This cover closes the front and left end of a mobile robot's cabinet, 100 a year, and should be light because it sits above the wheels. Measured from the vehicle's centre and the floor, it lies on a welded frame with faces at y = -298.5 and x = -528.5 mm, between a plate at z = 332 and a deck at 805, and meets other covers at x = 150 on the front and y = 163 on the end. A hinged door (200 x 376, centred at x = 0, z = 568) and a screwed hatch (240 x 376, at x = -290) sit flush in it. The frame has M3 threads, true to 0.5 mm, at x = -449, -132 and 132 and on the end at y = -178, each at z = 353, 571.5 and 790, and at y = 40 at the outer two heights.

One sheet wraps the corner, so there is no seam where people brush past. It is 1.5 mm aluminium 5052, laser cut, bent round a 50 mm outer radius and powder coated. It weighs about 1.5 kg; steel would weigh 4.2.

The door's opening is 204 x 380 mm, which leaves 2 mm all round for a leaf that swings. The hatch doesn't swing, so 1 mm is enough, in an opening of 242 x 378. The narrowest strip left is 45.5 mm, below the door, and there is a screw just beyond each end of it.

Fourteen holes of 4 mm take the M3 screws. The extra millimetre lets each screw find its thread when the frame is 0.5 mm out. The lower edge and the one on the end face stop half a millimetre short of the seams' centres, which leaves a 1 mm line there.

The part in build123d (millimetres):

```python
"""Front skin."""

from build123d import *

HALF_L, HALF_W, CORNER_R = 530, 300, 50
SKIN = 1.5
SEAM = 1.0
IN_R = CORNER_R - SKIN
BASE_TOP = 332
BAY_Y = 163
CABINET_TOP = 805
TOWER_X = 151
SKIN_HOLE = 4
TUBE = 30
PAD_T = 6
CHEEK_T = 3
FRAME_Z = BASE_TOP + PAD_T
RAIL_Z = (FRAME_Z + TUBE / 2, CABINET_TOP - TUBE / 2)
POST_OUT = TOWER_X - CHEEK_T
POST_SCREW_X, RAIL_SCREWS, END_RAIL_SCREWS, MID_SCREW_Z = 132, (167, 308, 449), (-222, -40, 140, 178), 571.5
DOOR_Z = 568
DOOR_H = 376
DOOR_W = 200
DOOR_GAP = 2
HATCH_X = -290
HATCH_W = 240
HATCH_GAP = 1


def frame(origin, x, z):
    return Plane(origin, x_dir=x, z_dir=z).location


def on(face, spots, out=0):
    return [face * Pos(u, v, out) for u, v in spots]


def both(*values):
    return [s * v for v in values for s in (1, -1)]


HERE = Location()
TURN = Rot(0, 0, 180)
FRONT, END = frame((0, -HALF_W, 0), (1, 0, 0), (0, -1, 0)), frame((HALF_L, 0, 0), (0, 1, 0), (1, 0, 0))
LEFT = TURN * END


def rod(d, z0, z1, at=HERE):
    return Solid.make_cylinder(d / 2, abs(z1 - z0), Plane((0, 0, min(z0, z1)))).moved(at)


def bent(points, plane, t=SKIN):
    """The section of a bent sheet. It lies to the left of the points (u, v), or (u, v, inner radius) at a bend."""
    sides = ([], [])
    spots = [Vector(p[:2]) for p in points]
    ways = [(b - a).normalized() for a, b in zip(spots, spots[1:])]
    left = lambda w: Vector(-w.Y, w.X)
    for edges, off in zip(sides, (0, t)):
        last = spots[0] + left(ways[0]) * off
        for p, (_, _, r), a, b in zip(spots[1:], points[1:-1], ways, ways[1:]):
            hand = 1 if a.cross(b).Z > 0 else -1
            out = r + t if hand > 0 else r
            centre = p + (left(a) + left(b)) * (hand * out / (1 + a.dot(b)))
            start, mid, stop = (centre - left(w) * (hand * out - off) for w in (a, (a + b).normalized(), b))
            edges += [Edge.make_line(last, start), Edge.make_three_point_arc(start, mid, stop)]
            last = stop
        edges.append(Edge.make_line(last, spots[-1] + left(ways[-1]) * off))
    ends = [Edge.make_line(spots[k], spots[k] + left(ways[k]) * t) for k in (0, -1)]
    return plane * Face(Wire(sides[0] + sides[1] + ends))


def screw_holes(places):
    """Cut with the outline."""
    add([rod(SKIN_HOLE, -SKIN, 0, p) for p in places], mode=Mode.SUBTRACT)


SKIN_Z, SKIN_EDGE = BASE_TOP + SEAM / 2, POST_OUT + SKIN


def rail_screws(face, us):
    return on(face, [(u, z) for u in us for z in RAIL_Z])


def column_screws(face, us):
    return rail_screws(face, us) + on(face, [(u, MID_SCREW_Z) for u in us])


FRONT_SKIN_SCREWS = column_screws(FRONT, (-RAIL_SCREWS[-1], *both(POST_SCREW_X))) + column_screws(LEFT, END_RAIL_SCREWS[-1:]) + rail_screws(LEFT, END_RAIL_SCREWS[1:2])

with BuildPart() as skin:
    extrude(bent([(-HALF_L, BAY_Y - SEAM / 2), (-HALF_L, -HALF_W, IN_R), (SKIN_EDGE, -HALF_W)], Plane.XY.offset(SKIN_Z)), CABINET_TOP - SKIN_Z, dir=(0, 0, 1))
    with BuildSketch(Plane(FRONT)):
        with Locations((0, DOOR_Z)):
            RectangleRounded(DOOR_W + 2 * DOOR_GAP, DOOR_H + 2 * DOOR_GAP, 2)
        with Locations((HATCH_X, DOOR_Z)):
            RectangleRounded(HATCH_W + 2 * HATCH_GAP, DOOR_H + 2 * HATCH_GAP, 2)
    extrude(amount=-SKIN, mode=Mode.SUBTRACT)
    screw_holes(FRONT_SKIN_SCREWS)

result = skin.part
```
